A 4.5 kg quadcopter lands on four legs. Each hangs from the end of an arm like this one, which also serves as the landing spring. Distances run along the arm from the body's axis, in mm.

- Root: bolted on a plate with M3 screws at 14 and 32. The next arms lie at 74° and 106° to it, and the roots must not meet.
- It leaves the body through a slot 7.2 high.
- At 75, an M3 screw from above holds a cross brace on it.
- At 209, a leg screws in from below with an M5 stud 6 long; its shoulder is 8 across flats.
- Landing load: 46 N upward at the leg. The arm should give 5 to 9 there and spring back.
- Outdoors, dry. Low mass matters.
- 800 a year.

The arm must bend a good deal without staying bent, so I want the stress spread along it. It is routed from 6061-T6, 6 thick and 17 wide, and passes the slot with 1.2 to spare.

Three pockets in the underside leave a 1.3 skin. They widen outward, 10, 12 and 14, as the bending moment falls. At 46 N their inner ends see about 150, 150 and 130 MPa, against a yield of 240; local peaks at the corners will be higher. With the solid stretches counted, the arm bends like a bar of about 180 mm⁴ over the free 177, and the end gives roughly 6.8.

The metal stays solid at the screws. The brace's M3 thread is at 75, and the leg's M5 hole is threaded through the full 6 of a round pad 34 across, which also has four 3.4 holes on a 19 circle. The root narrows toward the axis, so that four arms fit round it.

The part in CadQuery (millimetres):

```python
"""Tail arm."""

import cadquery as cq

M3 = 3
M5 = 5
M3_CLEAR = 3.4
CUTTER_R = 2.5  # inside corners of routed plates
SKIN = 1.3
TAIL_T = 6
TAIL_R, TAIL_W, TAIL_PAD_D, TAIL_PCD = 209, 17, 34, 19
TAIL_POCKETS = ((39, 68, 10), (82, 135, 12), (137, 194, 14))  # from, to, width
TAIL_INNER_R, TAIL_OUTER_R, TAIL_ROOT_D = 14, 32, 11
TAIL_BRACE_R = 75


def hollow(plate, pockets, depth):
    """Pockets in a plate's underside, each from, to and width."""
    for start, end, width in pockets:
        pocket = (
            cq.Workplane("XY")
            .center((start + end) / 2, 0)
            .rect(end - start, width)
            .extrude(depth)
            .edges("|Z")
            .fillet(CUTTER_R)
        )
        plate = plate.cut(pocket)
    return plate


side = [(TAIL_INNER_R - TAIL_ROOT_D / 2, TAIL_ROOT_D / 2 - 1), (TAIL_OUTER_R, TAIL_W / 2), (TAIL_R, TAIL_W / 2)]
pad = cq.Workplane("XY").center(TAIL_R, 0).circle(TAIL_PAD_D / 2).extrude(TAIL_T)
arm = (
    cq.Workplane("XY")
    .polyline([(x, -y) for x, y in side] + side[::-1])
    .close()
    .extrude(TAIL_T)
    .union(pad)
)
arm = (
    arm.edges("|Z")
    .edges(cq.selectors.BoxSelector((TAIL_OUTER_R - 1, -TAIL_W, -1), (TAIL_R, TAIL_W, TAIL_T + 1)))
    .fillet(12)
)
arm = arm.edges("|Z").edges("<X").fillet(3)
arm = (
    arm.faces(">Z")
    .workplane(origin=(0, 0, TAIL_T))
    .pushPoints([(TAIL_INNER_R, 0), (TAIL_OUTER_R, 0)])
    .hole(M3_CLEAR)
    .pushPoints([(TAIL_BRACE_R, 0)])
    .hole(M3)
    .pushPoints([(TAIL_R, 0)])
    .hole(M5)
    .center(TAIL_R, 0)
    .polarArray(TAIL_PCD / 2, 45, 360, 4)
    .hole(M3_CLEAR)
)

result = hollow(arm, TAIL_POCKETS, TAIL_T - SKIN)
```
